Main body of a worn prosthetic left hand. Origin: middle of the wrist face; y to the fingers, x to the thumb, z to the back.

1. Wrist: bore 48.4 mm, 7.2 deep, with 9.4 wide pockets to y -9.5 at three radial M2.5 screws (y -4; 180 and ±46 degrees from +z). Keys 6 wide at ±x. A 19 wide lock guide at +z.
2. Drive block: plates at y 17-22 and 52-56, ears resting at z 2, M2 screws at x ±30.3. Pulls 425 N toward the fingers.
3. Finger pivots (x, y, z): 25.5, 81, 7.5; 7.6, 83, 8.5; -9.8, 81, 8; -27, 78.3, 5.3. Fanned -3, -0.5, 2, 6 degrees. T heads 13.6 wide, 9.8-15 behind the pivot, entering from the back.
4. Thumb barrel: 16 across, y 13.3-43, axis x 27, z -19, on two 3 mm pins.
5. Payload 80 N; 1 m drop.
6. 300 yearly.
7. Thumb swing: from 12 to 115 degrees below +x. Its detent is a 4 x 10 mm roller along y, middle at x 17.9, y 19, z -19, pressed toward the barrel by a spring 5.4 across and 13 long, with 31 N. The thumb tendon's 2 mm sheath ends at x 17.5, y 26.5, z -15.9.
8. A 0.8 mm tendon passes under each finger's T head. Vibration motor 10 x 2.7 mm, standing at x -13, y 30, z -18.6. Grip pad 40 x 22 mm under the palm at y 58.
9. Back cover: begins at y 12.65; its lower edge is at z 6.15, and at z 10.45 from y 62.85 on.

One piece has to tie wrist, drives, fingers and thumb together, with keyways fanned four ways and a hollow inside. At 300 a year that is a powder-bed print in PA12, which needs no draft and no cores.

The shell is 2 mm thick, with ribs where loads enter. The drive block's pull does not hang on its screws: posts stand in front of the rear plate's ears. Each ear meets its post over about 5.7 x 4 mm, so 425 N on two makes some 9 MPa.

The keyways are open toward the back, so a finger drops in and its T head takes the pull. One tapping screw keeps it down.

The thumb swings in a round niche with 0.4 mm of clearance. Mounds at both ends carry its pins, in seats reamed to 2.92 mm so that they grip. The wrist spigot is 48 mm across, with an ear at each screw that leaves enough wall round the threaded insert.

The part in build123d (millimetres):

```python
"""Palm."""

import math
from bisect import bisect
from functools import cache
from build123d import *

SUB = Mode.SUBTRACT
PIN_D = 3
PIN_L = 12
PIN_PRESS = 0.08
INSERT_D = 3
INSERT_L = 4
SMALL_PILOT = 1.7
PALM = ((0, -31.3, 31.3, -31.3, 31, 2, 2, 0), (6, -33.4, 33.4, -30, 29.5, 2.25, 2.25, 0), (13, -35.3, 35.3, -27.5, 27.6, 2.7, 2.8, 1),
        (26, -36.5, 36.5, -24, 26, 3, 3.4, 2), (42, -36.9, 36.9, -20.5, 24.2, 3.1, 4, 2), (60, -36, 36, -15, 21, 3.4, 4, 3),
        (74, -35.6, 35.6, -9, 15.3, 3.6, 4, 4), (84, -35.4, 35.4, -3.5, 12.5, 3.6, 3.6, 5), (91, -33, 33, 2, 10.5, 3.4, 3.4, 6))
LONG, SHORT = 33.5, 27
FINGERS = {"index": (25.5, 81, 7.5, -3, LONG), "middle": (7.6, 83, 8.5, -0.5, LONG), "ring": (-9.8, 81, 8, 2, LONG), "little": (-27, 78.3, 5.3, 6, SHORT)}
TONGUE_W, FORK_W, SLOT_W = 8.8, 9.2, 15  # a joint's tongue, its fork, and a finger's slot in the palm
HUB_GAP = 0.3
STOP_GAP = 0.04
BLOCK_Z, NECK_Z = (-6.5, 6.6), -3.2
KEY_W, KEY_Y = 13.6, (-15, -9.8)  # T head of the knuckle block
BLOCK_SCREW = (4.7, -12.4, 1)
SLOT_BACK = -7.5
TENDON_WAY = ((-4, 2.7), (-9.4, -2.4))
SWING_X, SWING_Z, THUMB_DROOP = 27, -19, 15  # beside the palm the thumb hangs this far under the palm's plane
SWING_RANGE = (-3, 100)
BARREL_R, BARREL_Y, BALL_X, NICHE_GAP = 8, (13.3, 43), (-7.6, 5.7), 0.4  # the ball of the thumb is thinner on the side that swings under the palm
DETENT_RISE = 0.9
ROLLER = (4, 10)
ROLLER_Y = 19
DETENT_SPRING = (5.4, 0.9, 13, 17.5)  # outside, wire, fitted and free length: 31 N
SWING_PIN_Y, PUNCH_D = (7.5, 37.5), 4.6  # the pins are driven flush with the floors of their counterbores
LINER_SEAT = (13.5, 10)  # mouth and shoulder of the sheath's seat, from the swing axis
THUMB_EYE_Y = 26.5
PLATE_Y, FRONT_Y = (17, 22), (52, 56)
EAR_Z = (2, 7)
EAR_X = 30.3
CORNER_R = 1.1
EYE_D = 1.2
LINER_D = 2
PALM_WALL, ROOM_Y, CUFF_Y, BULKHEAD_Y = 2, (3, 64.4), 12.5, 63
RIM_LOW = 6
RIM_HIGH = 10.3
CUFF_LINES = (3.5, 10.5, 13, 20)
PALM_PAD, PALM_PAD_Y = (40, 22, 2), 58
BUZZER = (-13, 30, -18.6, 10, 2.7)  # vibration motor: x, y, z, diameter, height
RING_Y = -7
SPIGOT_R = 24
SPIGOT_BORE_R = 18.5
HAND_SCREWS = (46, 180, -46)
HAND_SCREW_Y = -4
HAND_SCREW, SPIGOT_EAR = (2.5, 6, 4.5, 2.5), (9, -9.3)  # M2.5, whose heads bear in close counterbores; width and end of the ears round their inserts
WRIST_KEYS, WRIST_KEY_W = (90, -90), 6
STEM_W = 13
FLUTES = 12


@cache
def smoothed(rows, count=240):
    """Rows at even steps, on curves that pass through the given ones and never overshoot them."""
    steps = [math.hypot(b[0] - a[0], max(abs(v - u) for u, v in zip(a[1:5], b[1:5]))) for a, b in zip(rows, rows[1:])]
    rates = [[(v - u) / h for u, v in zip(a, b)] for a, b, h in zip(rows, rows[1:], steps)]
    slopes = [rates[0], *([2 * p * q / (p + q) if p * q > 0 else 0 for p, q in zip(a, b)] for a, b in zip(rates, rates[1:])), rates[-1]]
    out = []
    for i in range(count):
        s, k = i * sum(steps) / (count - 1), 0
        while k < len(steps) - 1 and s > steps[k]:
            s, k = s - steps[k], k + 1
        t, h = s / steps[k], steps[k]
        out.append([(1 + 2 * t) * (1 - t) ** 2 * a + t * (1 - t) ** 2 * h * p + t * t * (3 - 2 * t) * b + t * t * (t - 1) * h * q
                    for a, b, p, q in zip(rows[k], rows[k + 1], slopes[k], slopes[k + 1])])
    return out


def row_at(rows, y, wall=0.0):
    """The row at y, moved in by wall."""
    fine = smoothed(rows)
    k = min(max(bisect([r[0] for r in fine], y) - 1, 0), len(fine) - 2)
    rates = [(v - u) / (fine[k + 1][0] - fine[k][0]) for u, v in zip(fine[k], fine[k + 1])]
    row = [u + rate * (y - fine[k][0]) for u, rate in zip(fine[k], rates)]
    for i in range(1, 5):
        row[i] += wall * min(math.hypot(1, rates[i]), 1.5) * (1 if i % 2 else -1)
    return row


def section(row, flute=0.0):
    """The outline of a row; flute: depth of lengthwise flutes, which the palm does not have."""
    y, x0, x1, z0, z1, above, below, mid = row
    count, edges = (3 * FLUTES if flute else 12), []
    for high, power in ((z1 - mid, above), (z0 - mid, below)):
        points = []
        for k in range(count + 1):
            c, s = math.cos(t := k * math.pi / count), abs(math.sin(t))
            full, dip = (abs(c) ** power + s ** power) ** (-1 / power), flute * (1 - math.cos(FLUTES * t)) / 2
            points.append(Vector((x0 + x1) / 2 + ((x1 - x0) / 2 * full - dip) * c, y, mid + (high * full - math.copysign(dip, high)) * s))
        edges.append(Edge.make_spline(points, [Vector(0, 0, way * high * math.pi / count) for way in (1, -1)], parameters=list(range(count + 1)), scale=False))
    return Wire(edges)


@cache
def body(rows, wall=0.0, y0=None, y1=None, count=14):
    """The smooth solid through the rows from y0 to y1, moved in by wall."""
    y0, y1 = rows[0][0] if y0 is None else y0, rows[-1][0] if y1 is None else y1
    ys = [r[0] for r in smoothed(rows)]

    def place(y):
        k = min(max(bisect(ys, y) - 1, 0), len(ys) - 2)
        return k + (y - ys[k]) / (ys[k + 1] - ys[k])

    def station(p):
        k = min(max(int(p), 0), len(ys) - 2)
        return ys[k] + (p - k) * (ys[k + 1] - ys[k])

    return Solid.make_loft([section(row_at(rows, station(place(y0) + (place(y1) - place(y0)) * i / (count - 1)), wall)) for i in range(count)])


def on_skin(rows, y, angle, wall=0.0):
    """The point of the skin at y that lies at this angle from the middle of the section."""
    _, x0, x1, z0, z1, above, below, mid = row_at(rows, y, wall)
    s, c = math.sin(math.radians(angle)), math.cos(math.radians(angle))
    high, power = (z1 - mid, above) if c >= 0 else (mid - z0, below)
    r = (abs(2 * s / (x1 - x0)) ** power + abs(c / high) ** power) ** (-1 / power)
    return Vector((x0 + x1) / 2 + r * s, y, mid + r * c)


def spot(rows, y, angle, wall=0.0):
    """The plane that touches the skin there: x round the arm, y along it, z outward."""
    around = on_skin(rows, y, angle + 2, wall) - on_skin(rows, y, angle - 2, wall)
    along = on_skin(rows, y + 3, angle, wall) - on_skin(rows, y - 3, angle, wall)
    return Plane(on_skin(rows, y, angle, wall), around, around.cross(along))


def outward(angle):
    return Vector(math.sin(math.radians(angle)), 0, math.cos(math.radians(angle)))


def radial(angle, y=0.0, r=0.0):
    """The plane at radius r from the arm's axis that faces outward at this angle, with y along the arm."""
    return Plane(outward(angle) * r + Vector(0, y, 0), outward(angle + 90), outward(angle))


def across(y):
    """The plane across the arm at y, drawn in x and z; it faces the elbow."""
    return Plane.XZ.offset(-y)


def slab(x, y, z):
    """The block between two values of each of x, y and z."""
    return Solid.make_box(x[1] - x[0], y[1] - y[0], z[1] - z[0], Plane((x[0], y[0], z[0])))


def rod(d, start, end):
    way = Vector(end) - Vector(start)
    return Solid.make_cylinder(d / 2, way.length, Plane(start, z_dir=way))


def prism(plane, points, low, high):
    """A polygon of the plane, drawn out from low to high along its normal."""
    return Solid.extrude(Face(Wire.make_polygon([plane.from_local_coords((u, v, low)) for u, v in points])), plane.z_dir * (high - low))


def turned(points, axis=Axis.Z):
    """A profile of (radius, position) turned about the z or the y axis."""
    return Solid.revolve(Face(Wire.make_polygon([Vector(r, 0, 0) + axis.direction * h for r, h in points])), 360, axis)


def both(width):
    return -width / 2, width / 2


def knuckle(name):
    x, y, z, fan, _ = FINGERS[name]
    return Location((x, y, z), (0, 0, fan))


def roller_seat():
    """From the swing axis to the middle of the roller, when it lies in a notch."""
    return BARREL_R + ROLLER[0] / 2 - DETENT_RISE


def swing_point(y):
    return Vector(SWING_X, y, SWING_Z)


def detent_place():
    """The middle of the detent's roller; z points away from the swing axis, along its spring."""
    return Pos(SWING_X - roller_seat(), ROLLER_Y, SWING_Z) * Rot(0, -90, 0)


def niche(grow):
    """The corner of the palm that the thumb's base swings in."""
    r, y0, y1 = BARREL_R + NICHE_GAP + grow, BARREL_Y[0] - HUB_GAP - grow, BARREL_Y[1] + 0.02 + grow
    slope = THUMB_DROOP + SWING_RANGE[0]  # the base stops on the roof
    roof = lambda along: tuple(Vector(along, STOP_GAP + grow - BALL_X[0]).rotate(Axis.Z, -slope))[:2]
    with BuildPart() as room:
        with BuildSketch(across(y0)):
            with Locations((SWING_X, SWING_Z)):
                Circle(r)
                Polygon(roof(0), (0, 0), (-r, 0), (-r - 2, -25), (25, -25), roof(25), align=None)
        extrude(amount=y0 - y1)
    return room.part


def finger_rooms():
    """Slots of the fingers and keyways of their knuckle blocks."""
    rooms = []
    for name in FINGERS:
        rooms += [knuckle(name) * room for room in (
            slab(both(SLOT_W), (SLOT_BACK, 20), (-25, 20)), slab(both(FORK_W + 1.2), (SLOT_BACK - 1, SLOT_BACK + 1), (-25, NECK_Z)),
            slab(both(TONGUE_W + 0.3), (KEY_Y[1], SLOT_BACK + 1), (BLOCK_Z[0], BLOCK_Z[1] + 0.15)),
            slab(both(KEY_W + 0.3), (KEY_Y[0] - 0.15, KEY_Y[1] + 0.15), (BLOCK_Z[0], BLOCK_Z[1] + 0.15)))]
    return rooms


def palm_pad_plane():
    return spot(PALM, PALM_PAD_Y, 180).moved(Location((4, 0, 0)))


def ear_places():
    return [(side * EAR_X, sum(y) / 2) for y in (PLATE_Y, FRONT_Y) for side in (-1, 1)]


def liner_way(r):
    """The thumb tendon's line through the wall of the niche, at r from the swing axis."""
    return swing_point(THUMB_EYE_Y) + outward(-72) * r


with BuildPart() as palm:
    add(body(PALM, count=20))
    with BuildSketch(palm_pad_plane().offset(0.2)):  # flat under the grip pad
        RectangleRounded(PALM_PAD[0] + 2, PALM_PAD[1] + 2, 6)
    extrude(amount=-5)
    add(body(PALM, PALM_WALL, *ROOM_Y), mode=SUB)
    inside = body(PALM, PALM_WALL / 2, 1, 70)
    ribs = [niche(1.6), slab((-40, -17.5), (61.9, 66), (-6, RIM_HIGH))]
    for side in (-1, 1):  # posts of the motor block, with shoulders that take the tendons' pull
        x = sorted((side * 26.9, side * 40))
        ribs += [slab(x, (PLATE_Y[0] - 1.5, PLATE_Y[1] + 4), (-30, EAR_Z[0])), slab(x, (PLATE_Y[1] + 0.1, PLATE_Y[1] + 4), (0, RIM_LOW)),
                 slab(x, (FRONT_Y[0] - 1.5, FRONT_Y[1] + 1.5), (-30, EAR_Z[0]))]
    ribs += [rod(BUZZER[3] + 2, BUZZER[:3], (*BUZZER[:2], -30)), Plane(liner_way(LINER_SEAT[0]), (0, 1, 0), outward(108)) * slab(both(7), (-15, 2.8), (0, 5))]  # bed of the vibration motor, rib of the sheath's seat
    ribs.append(detent_place() * slab((-10, 3.9), both(ROLLER[1] + 3.4), (-2, ROLLER[0] / 2 + DETENT_SPRING[2] + 1.6)))  # housing of the thumb's detent
    add(ribs[0].fuse(*ribs[1:]) & inside)
    with Locations((SWING_X, 0, SWING_Z)):  # mounds that carry the swing pins
        add(turned([(0, 4), (3, 4), (5.8, 6), (7.5, 10), (BARREL_R, 15), (0, 15)], Axis.Y))
        add(turned([(0, 42), (BARREL_R, 42), (7.6, 46), (6, 50), (3, 52.5), (0, 52.5)], Axis.Y))
    add(niche(0), mode=SUB)
    add(prism(Plane.YZ, [(CUFF_Y, 40), (CUFF_Y, RIM_LOW), (BULKHEAD_Y, RIM_LOW), (BULKHEAD_Y, RIM_HIGH), (100, RIM_HIGH), (100, 40)], -50, 50), mode=SUB)
    add(prism(Plane.XY, [(-40, 56), (-32.5, 73), (-20, 88), (-16, 95), (-40, 95)], -20, 20), mode=SUB)
    add(prism(Plane.XY, [(40, 56), (32, 76), (22, 91.5), (40, 95)], -20, 20), mode=SUB)
    add(prism(Plane.XY, [(-33.9, 60.6), (-26, 61.9), (-17.5, 61.9), (-17.5, 64), (-33.9, 64)], -5, RIM_HIGH))  # rear wall of the little finger's keyway
    add(finger_rooms(), mode=SUB)
    for name in FINGERS:
        with Locations(knuckle(name)):
            add([slab(TENDON_WAY[0], (-21, SLOT_BACK), TENDON_WAY[1]), slab(both(FORK_W), (-21, KEY_Y[0] - 1), TENDON_WAY[1])], mode=SUB)
            add(rod(SMALL_PILOT, (*BLOCK_SCREW[:2], BLOCK_Z[0]), (*BLOCK_SCREW[:2], BLOCK_Z[0] - 6.2)), mode=SUB)
    # spigot of the wrist, with an ear for each screw, the gap for the lock button and two keyways
    end = SPIGOT_EAR[1]
    add(turned([(0, 0), (SPIGOT_R, 0), (SPIGOT_R, end + 0.6), (SPIGOT_R - 0.6, end), (0, end)], Axis.Y))
    add(slab(both(60), (end - 1, RING_Y), both(60)) - [radial(a) * slab(both(SPIGOT_EAR[0]), (end - 2, 0), (10, 29)) for a in HAND_SCREWS], mode=SUB)
    add([rod(2 * SPIGOT_BORE_R, (0, end, 0), (0, ROOM_Y[0] + 1, 0)), slab(both(STEM_W + 7), (RING_Y, 0), (0, 30))], mode=SUB)
    add([radial(a) * slab(both(WRIST_KEY_W + 0.3), (RING_Y, 0), (0, 30)) for a in WRIST_KEYS], mode=SUB)
    add([radial(a, HAND_SCREW_Y) * rod(HAND_SCREW[0] + 1, (0, 0, 10), (0, 0, 30)) for a in HAND_SCREWS], mode=SUB)
    add([rod(INSERT_D, (x, y, EAR_Z[0]), (x, y, EAR_Z[0] - INSERT_L - 1)) for x, y in ear_places()], mode=SUB)
    add([rod(PIN_D - PIN_PRESS, swing_point(-1), swing_point(56)), rod(PUNCH_D, swing_point(-1), swing_point(SWING_PIN_Y[0])), rod(PUNCH_D, swing_point(SWING_PIN_Y[1] + PIN_L), swing_point(56))], mode=SUB)
    with Locations(detent_place()):
        add([slab(both(ROLLER[0] + 0.3), both(ROLLER[1] + 0.4), (-2, ROLLER[0] / 2 + DETENT_RISE + 0.5)), rod(DETENT_SPRING[0] + 0.4, (0, 0, -2), (0, 0, ROLLER[0] / 2 + DETENT_SPRING[2]))], mode=SUB)
    add(slab(both(2 * 27.8), PLATE_Y, (EAR_Z[0] - CORNER_R, EAR_Z[0])), mode=SUB)  # relief for the motor plate's milled corners
    add([rod(LINER_D + 0.2, liner_way(LINER_SEAT[0] + 1), liner_way(LINER_SEAT[1])), rod(EYE_D, liner_way(LINER_SEAT[1]), liner_way(BARREL_R - 1))], mode=SUB)
    lines = [slab((side * x - 0.7, side * x + 0.7), (-1, CUFF_Y + 1), (15, 35)) for x in CUFF_LINES for side in (-1, 1)]
    add(Compound(lines) - body(PALM, 0.8, -2, CUFF_Y + 2, 6), mode=SUB)  # grooves of the cuff

result = palm.part
```
